The shell is the printing face of a hand-turned postcard drum. Ink brushed in from inside passes through it into a cloth pad and a stencil, and prints at least 75 x 110 mm. Measured from the drum's axis and mid-length, a 22.6 mm rubber roller lies 56.5 mm away and presses with 30 N. A card must slip in freely past part of the drum, then be gripped without a break for the 136 mm still to pass. Two flanged heads fit inside, from 43.5 to 52.5 mm either side of mid-length. An opening is needed for the brush. Along its edges, 25 mm either side of the centre plane, two sprung bars 83 mm long press outwards, away from that plane, with 10 N, 14 to 16.6 mm from the axis. The shell has 115 mm between bearings. The ink is oil-based; 12,000 a year.

The 45 mm radius leaves 0.2 mm to the roller. It runs for 194 degrees, or 152 mm, which covers the 136 mm of card. Beyond that the face falls away to a facet, then to a flat 20 mm from the axis, and the card enters there. The flat is open for 50 mm between its lips, for the brush.

Each lip is turned in by 6 mm. This stiffens the thin edge, gives the sprung bar something to close on, and ends at 43.5 mm, where it stops the heads. Four 2.4 mm holes take rivets into the heads' flanges, and the seams are soldered.

Ink passes through 1,612 holes of 1.5 mm, staggered at 3.2 x 2.6 mm. They open 21 per cent of a field 83 x 160 mm.

Brass of 0.46 mm doesn't rust, solders easily and rolls to shape. The flat blank is perforated with a cluster punch, its lips are bent on the brake, and the face is rolled last.

CAD program (CadQuery, mm):

```python
"""Drum shell."""

from math import cos, degrees, radians, sin
import cadquery as cq

LIP_RIVET_HOLE = 2.4
DRUM_R, DRUM_L, DRUM_FLAT, LIP_EDGE = 45, 105, 20, 25
SHELL_T = 0.46
ROUND_END, FACET, FACET_ANGLE = 83, 43, 62  # the face falls away toward each lip, to let the card in
BLEND_R, CORNER_R = 12, 3.5
LIP_DEPTH, LIP_BEND_R = 6, 0.8  # each lip is turned in between the heads: it stops them, holds drips and is a clamp's fixed jaw
LIP_END = LIP_EDGE + LIP_BEND_R + SHELL_T
LIP_RIVET_Y, LIP_RIVET_Z = 30, 49
PERF_D, PERF_PITCH, PERF_ROW_PITCH, PERF_ACROSS = 1.5, 3.2, 2.6, 26
PERF_ROWS = 62  # ink passes only where the stencil is cut, within 125 of the first row
HEAD_Y = 43.5


def polar(length, angle):
    return cq.Vector(length * cos(radians(angle)), length * sin(radians(angle)))


def meet(distance_a, angle_a, distance_b, angle_b):
    """Where two straight edges cross; each lies at a distance from the origin, square to its angle."""
    turn = radians(angle_b - angle_a)
    return polar(distance_a, angle_a) + polar((distance_b - distance_a * cos(turn)) / sin(turn), angle_a + 90)


PERFORATIONS = [
    ((row - (PERF_ROWS - 1) / 2) * PERF_ROW_PITCH, ((PERF_ACROSS - 0.5) / 2 - hole - row % 2 / 2) * PERF_PITCH)
    for row in range(PERF_ROWS)
    for hole in range(PERF_ACROSS)
]
# each perforation as (distance around the drum, height)
PERFORATIONS = [(arc, z) for arc, z in PERFORATIONS]


def drum_outline(inset):
    """The drum seen along its axis, inset from its face."""
    r = DRUM_R - inset
    blend_r, corner_r = BLEND_R - inset, CORNER_R - inset
    # centres of the two rounded corners
    blend = meet(DRUM_R - BLEND_R, ROUND_END, FACET - BLEND_R, FACET_ANGLE)
    corner = meet(FACET - CORNER_R, FACET_ANGLE, DRUM_FLAT - CORNER_R, 0)
    upper = [
        corner + polar(corner_r, 0),
        corner + polar(corner_r, FACET_ANGLE / 2),
        corner + polar(corner_r, FACET_ANGLE),
        blend + polar(blend_r, FACET_ANGLE),
        blend + polar(blend_r, (FACET_ANGLE + ROUND_END) / 2),
        blend + polar(blend_r, ROUND_END),
        polar(r, ROUND_END),
    ]
    a, b, c, d, e, f, g = [(p.x, p.y) for p in upper]
    a2, b2, c2, d2, e2, f2, g2 = [(p.x, -p.y) for p in upper]
    return (
        cq.Workplane("XY", origin=(0, 0, -DRUM_L / 2))
        .moveTo(*a)
        .threePointArc(b, c)
        .lineTo(*d)
        .threePointArc(e, f)
        .lineTo(*g)
        .threePointArc((-r, 0), g2)
        .lineTo(*f2)
        .threePointArc(e2, d2)
        .lineTo(*c2)
        .threePointArc(b2, a2)
        .close()
    )


shell = drum_outline(0).extrude(DRUM_L).cut(drum_outline(SHELL_T).extrude(DRUM_L))
# ink is brushed in between the lips
shell = shell.cut(cq.Workplane("XY").box(DRUM_FLAT, 2 * LIP_END, DRUM_L).translate((DRUM_FLAT, 0, 0)))

bend_x = DRUM_FLAT - SHELL_T - LIP_BEND_R
turned_edge = (
    cq.Workplane("XY", origin=(0, 0, -HEAD_Y))
    .moveTo(DRUM_FLAT - LIP_DEPTH, LIP_EDGE)
    .lineTo(bend_x, LIP_EDGE)
    .radiusArc((DRUM_FLAT, LIP_END), -(LIP_BEND_R + SHELL_T))
    .lineTo(DRUM_FLAT - SHELL_T, LIP_END)
    .radiusArc((bend_x, LIP_EDGE + SHELL_T), LIP_BEND_R)
    .lineTo(DRUM_FLAT - LIP_DEPTH, LIP_EDGE + SHELL_T)
    .close()
    .extrude(2 * HEAD_Y)
)
shell = shell.union(turned_edge).union(turned_edge.mirror("XZ"))

rivet_holes = (
    cq.Workplane("YZ", origin=(DRUM_FLAT, 0, 0))
    .rarray(2 * LIP_RIVET_Y, 2 * LIP_RIVET_Z, 2, 2)
    .circle(LIP_RIVET_HOLE / 2)
    .extrude(-SHELL_T)
)
shell = shell.cut(rivet_holes)

middle_r = DRUM_R - SHELL_T / 2
perforations = [
    cq.Solid.makeCylinder(PERF_D / 2, 4 * SHELL_T, cq.Vector(0, 0, -2 * SHELL_T)).moved(
        cq.Location((0, 0, 0), (0, 0, 1), -degrees(arc / middle_r))
        * cq.Location((-middle_r, 0, z), (0, 1, 0), 90)
    )
    for arc, z in PERFORATIONS
]
shell = shell.cut(cq.Compound.makeCompound(perforations), clean=False)

result = shell
```
